A waffle baker's body is a folded 1.2 mm stainless skin, open at its ends, and this part closes the left end. From the front face and the counter, the skin's inside faces lie 1.2 mm back (front), 42.8 mm up (deck) and 164.8 mm up (top). Between deck and top its outer face slopes back 25° from upright, starting 248 mm back and 44 mm up. At the rear the skin has a lip that hangs down to 150 mm. A bottom panel's upper face is 10.7 mm up and a rear panel's inner face 347.8 mm back. Both are held by No. 6 sheet-metal screws 8.5 mm in from the body's end: 65, 175 and 285 mm back, and 30 and 105 mm up. Up to 150 N passes through this part to the feet when someone leans on the baker. Spills run down outside. Yearly need: 2,000.

The panel has to join the skin all round and also give two removable panels their screws. I cut it from 1.2 mm 304 and fold six flanges inward, each reaching 14 mm from the outer face. Four of them lie against the skin's inside for spot welds, and 150 N edgewise is little for a flanged sheet.

The bottom and rear flanges carry 2.7 mm pilot holes, three and two, at the screw positions. The rear flange stops 149 mm up, 1 mm below the skin's lip, so that the two don't overlap.

Where deck and slope meet, the outline has an inward corner, and two flanges folded there would tear the sheet. Both stop 10 mm short of it. The flat sheet runs out into the gap instead, to 0.2 mm from the skin, so the corner is nearly closed against drips.

CAD program (FreeCAD, mm):

```python
"""Left side. Drawn flat, x to the rear and y up; its flanges turn inward, towards +z."""

from math import cos, radians, sin, tan

import FreeCAD as App
import Part
from FreeCAD import Vector

DEPTH = 349
FLOOR = 9.5
DECK = 44
TOP = 166
WALL_FOOT, TILT = 248, 25
SHEET = 1.2
FLANGE = 14
LIP = 16
BACK = DEPTH - SHEET
PILOT = 2.7
SCREW_IN = 8.5
SIDE_SCREWS_Y, SIDE_SCREWS_Z = (65, 175, 285), (30, 105)


def polar(length, angle):
    return Vector(length * cos(radians(angle)), length * sin(radians(angle)), 0)


def wall_point(z, inset=0):
    """(y, z) on the sloping wall, or inset behind its face."""
    return WALL_FOOT + (z - DECK) * tan(radians(TILT)) + inset / cos(radians(TILT)), z


def plate(points):
    """Flat piece of the sheet, lying on z = 0."""
    return Part.Face(Part.makePolygon(points + points[:1])).extrude(Vector(0, 0, SHEET))


def flange(a, b, leg, t):
    """Bend and leg that turn up from the edge a-b of a sheet lying on z = 0, to the left of that edge."""
    along = b - a
    left = Vector(0, 0, 1).cross(along).normalize()
    c = cos(radians(45))

    def at(x, z):
        return a + left * x + Vector(0, 0, z)

    profile = Part.Wire([
        Part.Arc(at(0, 0), at(-2 * t * c, 2 * t * (1 - c)), at(-2 * t, 2 * t)).toShape(),
        Part.LineSegment(at(-2 * t, 2 * t), at(-2 * t, 2 * t + leg)).toShape(),
        Part.LineSegment(at(-2 * t, 2 * t + leg), at(-t, 2 * t + leg)).toShape(),
        Part.LineSegment(at(-t, 2 * t + leg), at(-t, 2 * t)).toShape(),
        Part.Arc(at(-t, 2 * t), at(-t * c, t * (2 - c)), at(0, t)).toShape(),
        Part.LineSegment(at(0, t), at(0, 0)).toShape(),
    ])
    return Part.Face(profile).extrude(along)


inset, leg = 3 * SHEET, FLANGE - 2 * SHEET
low, rear = FLOOR + inset, BACK - 2 * SHEET
corners = [(inset, low), (rear, low), (rear, TOP - inset), wall_point(TOP - inset, inset),
           wall_point(DECK - inset, inset), (inset, DECK - inset)]
toe, heel, back, crest, foot, nose = [Vector(x, y, 0) for x, y in corners]
up_wall, forward, gap = polar(1, 90 - TILT), Vector(-1, 0, 0), 10

part = plate([toe, heel, back, crest, foot, nose])
a, b = foot + up_wall * (gap - 1.5), foot + forward * (gap - 1.5)
pieces = [
    plate([foot, a, a + polar(2.2, 180 - TILT), Vector(*wall_point(DECK - 1.4, 1.4), 0),
           b + Vector(0, 2.2, 0), b])
]

for a, b in [(toe, heel), (heel, Vector(rear, TOP - LIP - 1, 0)), (back, crest), (crest, foot + up_wall * gap),
             (foot + forward * gap, nose), (nose, toe)]:
    pieces.append(flange(a, b, leg, SHEET))

part = part.multiFuse(pieces).removeSplitter()

floor_holes = [
    Part.makeCylinder(PILOT / 2, SHEET, Vector(y, FLOOR + SHEET, SCREW_IN), Vector(0, 1, 0))
    for y in SIDE_SCREWS_Y
]
back_holes = [
    Part.makeCylinder(PILOT / 2, SHEET, Vector(BACK - SHEET, z, SCREW_IN), Vector(1, 0, 0))
    for z in SIDE_SCREWS_Z
]

result = part.cut(floor_holes + back_holes)
Part.show(result)
```
